Design the floor of a 190 g desk toy, 50,000 a year. Sizes are from the neck's axis and the desk.

It closes an opening of about 76 x 52 mm in two body shells, 0.9 mm above the desk. Their ribs bear on it 2.9 mm up, at 29.6 mm to each side in the toes and 22.5 mm at the heel, and bring down up to 100 N. Screws of 2 mm join it to front bosses (32.5 mm to each side, 14 up, faces 19.7 forward) and to the back's tubes (28.5 to each side, 8.2 up, ends 10 rearward); all are driven from behind. Two upper screw tubes of the back, 6.5 mm across, reach in over the floor (31 to each side, 29.3 up, ends 4 forward).

It carries a pouch cell of 50 x 30 x 8 mm that may swell, and a circuit board 7.5 mm up, with screws 17.5 mm to each side and 14 rearward. Plugs are pressed down on that board 4.6 mm rearward. Two rubber feet, 12.5 mm wide, go underneath, centred 29.6 mm to each side.

One ABS moulding does the work of floor, battery holder and board mount. The floor is 2 mm thick with 0.15 mm of play in its opening. The toe ribs stand right over the feet, so the 100 N there mostly squeezes the floor and hardly bends it.

The cell stands on edge in a cradle. It is taped to a tall back wall; end walls and a front wall in three parts leave 1 mm at each end and in front for swelling.

All four screws to the shells run fore and aft, so a single slide from behind forms their holes. In front they pass through two upright lugs, each tied to the cradle by a short wall. At the heel they bite into two blocks, hollowed from below so that no thick lump is left to sink.

The board sits on two screw posts, and two thin props near its front edge take the push of the plugs. Shallow seats, 0.1 mm deep, place the feet.

The part in CadQuery (millimetres):

```python
"""Base plate."""

from math import cos, hypot, pi, radians, sin, sqrt, tan
import cadquery as cq

FRONT, REAR = -1, 1  # the two sides of the seam
HANDS = (-1, 1)
DOWN = (0, 0, -1)
FORE = (0, -1, 0)
RIB_DRAFT = 0.6
PLAY = 0.15  # a side, round the floor in its opening
ROOT = 36  # half the length of the cut for a foot's seat, which runs out past the floor's edge
SHORT_SCREW, LONG_SCREW = 6, 8
PILOT_D = 1.65
CLEAR_D = 2.2
BOSS_D = 4.1
LEAD_IN = 0.3
BODY_ROWS = [
    (0.9, 40.3, 17.8, 7.5, 17.3, 13.5, 14.5, 16.5, 13.5, 23.7, 28.0, 33.9, 30.3, 39.0, 21.0, 27.2, 2.2),
    (8.0, 41.8, 21.0, 8.5, 20.4, 15.0, 16.8, 17.8, 16.8, 24.5, 30.5, 34.5, 32.5, 39.8, 21.0, 29.0, 2.0),
    (16.0, 42.5, 24.0, 9.5, 23.2, 16.5, 19.0, 19.3, 19.0, 25.5, 30.0, 34.5, 31.3, 40.2, 20.5, 29.2, 2.0),
    (23.0, 42.2, 26.3, 10.0, 25.2, 18.8, 20.2, 21.5, 19.2, 26.5, 25.0, 34.0, 24.3, 39.9, 16.5, 29.2, 1.95),
    (29.0, 40.5, 27.4, 11.0, 26.2, 21.0, 20.3, 25.0, 16.0, 29.0, 16.8, 33.8, 15.2, 38.4, 10.5, 29.2, 1.9),
    (34.0, 36.9, 27.8, 11.0, 26.5, 21.3, 20.3, 26.8, 13.2, 29.2, 11.3, 32.6, 9.6, 35.5, 6.7, 29.4, 1.9),
    (38.5, 32.0, 27.8, 10.5, 26.5, 20.0, 21.0, 25.4, 14.4, 27.9, 10.4, 29.6, 8.0, 31.1, 5.5, 29.6, 2.0),
    (40.9, 29.0, 27.9, 10.0, 26.6, 19.0, 21.2, 24.0, 15.1, 26.3, 11.0, 27.6, 8.0, 28.5, 5.3, 29.6, 2.1),
    (42.0, 27.9, 27.9, 10.0, 26.6, 18.8, 21.2, 23.6, 15.2, 25.7, 11.1, 26.8, 8.0, 27.5, 5.2, 29.5, 2.15),
    (44.0, 27.4, 27.7, 9.8, 26.4, 18.5, 21.0, 23.2, 15.1, 25.3, 11.0, 26.3, 7.9, 27.0, 5.1, 28.9, 2.1),
    (47.0, 26.6, 27.3, 9.5, 26.0, 17.9, 20.7, 22.5, 14.9, 24.5, 10.8, 25.5, 7.8, 26.2, 5.0, 27.8, 2.0),
]
SOLE_Z, SOLE_R, SOLE_SWEEP = BODY_ROWS[0][0], 3.3, 65  # the rounded lower edge
FLANK_DRAFT = 2.5
BASE_T = 2
BASE_LAND = 0.3
TOE_SCREWS = [(hand * 32.5, 14) for hand in HANDS]  # through the base plate's lugs into the forelegs
HEEL_SCREWS = [(hand * 28.5, 8.2) for hand in HANDS]  # through the back into the base plate's blocks
LUG_Y, LUG_X, LUG_TOP_Z, HEEL_SCREW_Y, HEEL_BLOCK_L = -19, (28.4, 35.4), 17, 10, 8
CELL_W, CELL_H, CELL_T, CELL_BACK_Y = 50, 30, 8, -2.3  # 803048 pouch, with 2 more at one end for its protection circuit
CELL_TAPE_T = 1
CRADLE_WALL, CRADLE_TOP_Z, CRADLE_LOW_Z, CRADLE_PLAY = 1.7, 30.5, 20, 1  # play at each end, and in front for swelling
CRADLE_FRONT_W, CRADLE_CORNER_X = 16, 22
CHARGE_BOARD_Z = 7.5
CHARGE_BOARD_HOLES = [(hand * 17.5, 14) for hand in HANDS]
CHARGE_BOARD_PROPS = [(hand * 7.5, 3) for hand in HANDS]
PAD_X, PAD_W, PAD_T, PAD_PLAY = 29.6, 12.5, 1, 0.1
BASE_TOP_Z = SOLE_Z + BASE_T
CELL_Z = BASE_TOP_Z + CELL_H / 2
CRADLE_FRONT_Y = CELL_BACK_Y - CELL_T - CRADLE_PLAY - CRADLE_WALL / 2  # the middle of that wall


def slope(degrees):
    return tan(radians(degrees))


def steered(rows, t):
    """The row at t on the cubic B-spline that the rows steer; it starts on the first and ends on the last."""
    rows = [[2 * a - b for a, b in zip(rows[0], rows[1])], *rows, [2 * a - b for a, b in zip(rows[-1], rows[-2])]]
    if t < 0:
        return [a + t * (b - a) for a, b in zip(rows[1], rows[2])]
    k = min(int(t), len(rows) - 4)
    f = t - k
    weights = ((1 - f) ** 3, 3 * f**3 - 6 * f**2 + 4, -3 * f**3 + 3 * f**2 + 3 * f + 1, f**3)
    return [sum(w * v for w, v in zip(weights, column)) / 6 for column in zip(*rows[k : k + 4])]


def spline(points):
    return cq.Edge.makeSpline([cq.Vector(*p) for p in points], parameters=list(range(len(points))))


def superellipse(angle, fullness):
    c, s = cos(angle), sin(angle)
    r = (abs(c) ** fullness + abs(s) ** fullness) ** (-1 / fullness)
    return r * c, r * s


def pin(start, way, length, d, draft):
    """A round boss or hole that widens by its draft as it runs from start along way."""
    return cq.Solid.makeCone(d / 2, d / 2 + length * slope(draft), length, cq.Vector(*start), cq.Vector(*way))


def pilot(start, way, depth):
    """The hole for a thread-forming screw, with its lead-in."""
    return pin(start, way, depth, PILOT_D, -RIB_DRAFT).fuse(pin(start, way, 2 * LEAD_IN, PILOT_D + 2 * LEAD_IN, -45))


def block(start, w, h, length):
    """A rib or slot of w x h at its foot that narrows by its draft as it rises from start."""
    return cq.Workplane("XY", origin=start).rect(w, h).extrude(length, taper=RIB_DRAFT)


def wall(x, y, w, long, top):
    return block((x, y, BASE_TOP_Z), w, long, top - BASE_TOP_Z)


def body_point(side, t, u):
    """The point of the body's skin at row t, a share u of the way round from the left seam to the right."""
    z, half, chest, *leg, back, fullness = steered(BODY_ROWS, t)
    lean = slope(FLANK_DRAFT)
    if side == REAR:
        c, s = superellipse(pi * (1 - u), fullness)
        return cq.Vector((half - lean * back * s) * c, back * s, z)
    near = 0.42 * leg[-1]
    right = [*zip(leg[::2], leg[1::2]), (half - lean * near, near), (half, 0), (half + lean * near, -near)]
    x, depth = steered([*[(-x, d) for x, d in right[::-1]], (0, chest), *right], 1 + 16 * u)
    return cq.Vector(x, -depth, z)


def body_inset(side, t, u, more=0.0):
    """That point moved level inward, by the rounding above the sole and by more."""
    point, step = body_point(side, t, u), 1e-4
    normal = (body_point(side, t, u + step) - point).cross(body_point(side, t + step, u) - point).normalized() * -side
    flat = hypot(normal.x, normal.y)
    low = min(max(SOLE_Z + SOLE_R * sin(radians(SOLE_SWEEP)) - point.z, 0), SOLE_R)
    inset = SOLE_R - sqrt(SOLE_R**2 - low**2) + more
    return point - cq.Vector(normal.x, normal.y, 0) * (inset / flat)


def base_outline(z, inset):
    """The drafted outline of the base plate's opening at z, less inset."""
    more = BASE_LAND + inset + (z - SOLE_Z) * slope(1)
    halves = [[body_inset(side, 0, k / 32, more) for k in range(1, 32)] for side in (FRONT, REAR)]
    seam_x = body_inset(FRONT, 0, 1, more).x
    return cq.Wire.assembleEdges([spline([(-seam_x, 0, z), *[(p.x, p.y, z) for p in half], (seam_x, 0, z)]) for half in halves])


def base_prism(inset, top, lead=0.0):
    """That outline from the sole up to top, where it is chamfered by lead."""
    return cq.Solid.makeLoft([base_outline(z, inset + lead * (z == top)) for z in sorted({SOLE_Z, top - lead, top})], True)


back_y = CELL_BACK_Y + CELL_TAPE_T + CRADLE_WALL / 2 - (CELL_Z - BASE_TOP_Z) * slope(RIB_DRAFT)
end_x, (lug_from, lug_to) = CELL_W / 2 + CRADLE_PLAY + CRADLE_WALL / 2, LUG_X
corner_to = lug_from + CRADLE_WALL

base = cq.Workplane(obj=base_prism(PLAY, BASE_TOP_Z, LEAD_IN))

# the shallow bands of the sole that the foot pads are stuck in
pad_seats = (
    cq.Workplane("XY", origin=(0, 0, SOLE_Z))
    .pushPoints([(hand * PAD_X, 0) for hand in HANDS])
    .rect(PAD_W + 2 * PAD_PLAY, 2 * ROOT)
    .extrude(PAD_T - SOLE_Z)
)
base = base.cut(pad_seats)

# the cell's cradle: a back wall that it is taped to, two end walls, and a front wall in three parts
shoulder_x = end_x + CRADLE_WALL / 2
shoulders = (  # they slope, clear of the back's upper screw tubes
    cq.Workplane("XZ")
    .polyline([
        (-shoulder_x - CRADLE_LOW_Z / 2, 0),
        (shoulder_x + CRADLE_LOW_Z / 2, 0),
        (shoulder_x - CRADLE_LOW_Z / 2, 2 * CRADLE_LOW_Z),
        (-shoulder_x + CRADLE_LOW_Z / 2, 2 * CRADLE_LOW_Z),
    ])
    .close()
    .extrude(5, both=True)
)
base = base.union(wall(0, back_y, 2 * end_x + CRADLE_WALL, CRADLE_WALL, CRADLE_TOP_Z).intersect(shoulders))
base = base.union(wall(0, CRADLE_FRONT_Y, CRADLE_FRONT_W, CRADLE_WALL, CRADLE_LOW_Z))
for hand in HANDS:
    base = base.union(wall(hand * end_x, (back_y + CRADLE_FRONT_Y) / 2, CRADLE_WALL, back_y - CRADLE_FRONT_Y, CRADLE_LOW_Z))
    base = base.union(wall(hand * (CRADLE_CORNER_X + corner_to) / 2, CRADLE_FRONT_Y, corner_to - CRADLE_CORNER_X, CRADLE_WALL, CRADLE_LOW_Z))

# the lugs that are screwed into the forelegs, each tied to the cradle
for hand in HANDS:
    base = base.union(wall(hand * (lug_from + lug_to) / 2, LUG_Y, lug_to - lug_from, CRADLE_WALL, LUG_TOP_Z))
    base = base.union(wall(hand * (lug_from + corner_to) / 2, (CRADLE_FRONT_Y + LUG_Y) / 2, CRADLE_WALL, CRADLE_FRONT_Y - LUG_Y, LUG_TOP_Z))

# the blocks that the back is screwed to, hollowed from below
for x, z in HEEL_SCREWS:
    block_y = HEEL_SCREW_Y - HEEL_BLOCK_L / 2
    base = base.union(wall(x, block_y, BOSS_D + 0.2, HEEL_BLOCK_L + 0.1, z + BOSS_D / 2))
    base = base.cut(block((x, block_y, SOLE_Z), 2, HEEL_BLOCK_L - 2.4, z - BOSS_D / 2 - SOLE_Z))

# the holes of the lugs and the pilot holes of the blocks, all entered from behind
toe_holes = (
    cq.Workplane("XZ", origin=(0, LUG_Y + CRADLE_WALL, 0))
    .pushPoints(TOE_SCREWS)
    .circle(CLEAR_D / 2)
    .extrude(2 * CRADLE_WALL)
)
base = base.cut(toe_holes)
for x, z in HEEL_SCREWS:
    base = base.cut(cq.Workplane(obj=pilot((x, HEEL_SCREW_Y, z), FORE, LONG_SCREW - 0.8)))

# posts of the charging board
for d, spots in ((BOSS_D, CHARGE_BOARD_HOLES), (2, CHARGE_BOARD_PROPS)):
    for x, y in spots:
        base = base.union(cq.Workplane(obj=pin((x, y, CHARGE_BOARD_Z), DOWN, CHARGE_BOARD_Z - BASE_TOP_Z, d, RIB_DRAFT)))
for x, y in CHARGE_BOARD_HOLES:
    base = base.cut(cq.Workplane(obj=pilot((x, y, CHARGE_BOARD_Z), DOWN, SHORT_SCREW - 0.6)))

result = base
```
